- Removable end wall of an outdoor cargo carrier's hull, through which the user reaches the switches. Heights are from the lower screw row, widths from the centre line.
- M6 screws enter the frame at ±400 mm, at heights 0 and 185.
- The hull is 843 mm wide. The wall must cover down to -21 and stay under the deck sheet at 208.
- Switches and charging socket stand 70 mm behind, from 70 mm on one side to 60 on the other, at heights 50 to 120.
- A hatch 290 mm wide hangs outside on a weld-on hinge, 240 mm long, with its pin at 191 and its leaf reaching down to 175.
- The hatch's lock, at height 26, swings a 35 mm cam down behind a frame tube whose top is at 0.
- The hatch carries a 5 mm wide foam seal that needs flat metal all round the opening.
- 60 a year.

The wall carries only a light hatch and its seal, so 1.5 mm DC01 sheet, laser-cut flat, is enough. It measures 843 x 225.5 mm and has four 6.6 mm screw holes.

The opening does the work: 230 x 144 mm, from height 1 to 145. That clears every control with room for a hand. Its lower edge sits just above the frame tube, so the lock's cam can drop through and catch behind the tube.

Above the opening, 30 mm of flat metal remains below the hinge leaf, which leaves the 5 mm seal a clean seat. The corners have 8 mm radii, so the seal turns without a kink. The outline and the opening are chamfered 0.3 mm on both faces, since hands pass through daily.

The part in CadQuery (millimetres):

```python
"""Hatch panel. y is the height above the ground, so the lower screw row, the brief's zero, is at y = 455; z = 0 is the face that lies on the frame."""

import cadquery as cq

TUBE = 40
SKIN = 1.5  # hull sheets
EDGE_BREAK = 0.3  # on the cut edges that a hand meets
HALF = TUBE / 2
STEP_Z = 455
HULL_X = 400
OUTSIDE_W = 2 * (HULL_X + HALF + SKIN)
PANEL_TOP, PANEL_SCREW_Z = 659, 640
CLEAR = {3: 3.4, 4: 4.5, 5: 5.5, 6: 6.6, 8: 9, 10: 11, 12: 13.5, 16: 17}  # clearance holes
HATCH_R = 8
OPENING_W, OPENING_Z0, OPENING_Z1 = 230, 456, 600
BOTH = (-1, 1)
HATCH_PANEL_SCREWS = [(s * HULL_X, z) for s in BOTH for z in (STEP_Z, PANEL_SCREW_Z)]
STEP_UNDER = STEP_Z - HALF - SKIN
SHEET_R = 2  # corners of the screwed sheets


def rounded_sheet(width, y0, y1, thickness, radius):
    return (
        cq.Workplane("XY")
        .box(width, y1 - y0, thickness, centered=(True, False, False))
        .edges("|Z")
        .fillet(radius)
        .translate((0, y0, 0))
    )


def screwed_sheet(width, y0, y1, thickness, screws):
    sheet = rounded_sheet(width, y0, y1, thickness, SHEET_R).faces("|Z").edges().chamfer(EDGE_BREAK)
    holes = cq.Workplane("XY").pushPoints(screws).circle(CLEAR[6] / 2).extrude(thickness)
    return sheet.cut(holes)


opening = rounded_sheet(OPENING_W, OPENING_Z0, OPENING_Z1, SKIN, HATCH_R)
opening_rims = cq.selectors.BoxSelector(
    (-OPENING_W / 2 - 1, OPENING_Z0 - 1, -1),
    (OPENING_W / 2 + 1, OPENING_Z1 + 1, SKIN + 1),
)

panel = (
    screwed_sheet(OUTSIDE_W, STEP_UNDER, PANEL_TOP, SKIN, HATCH_PANEL_SCREWS)
    .cut(opening)
    .faces("|Z")
    .edges(opening_rims)
    .chamfer(EDGE_BREAK)
)

result = panel
```
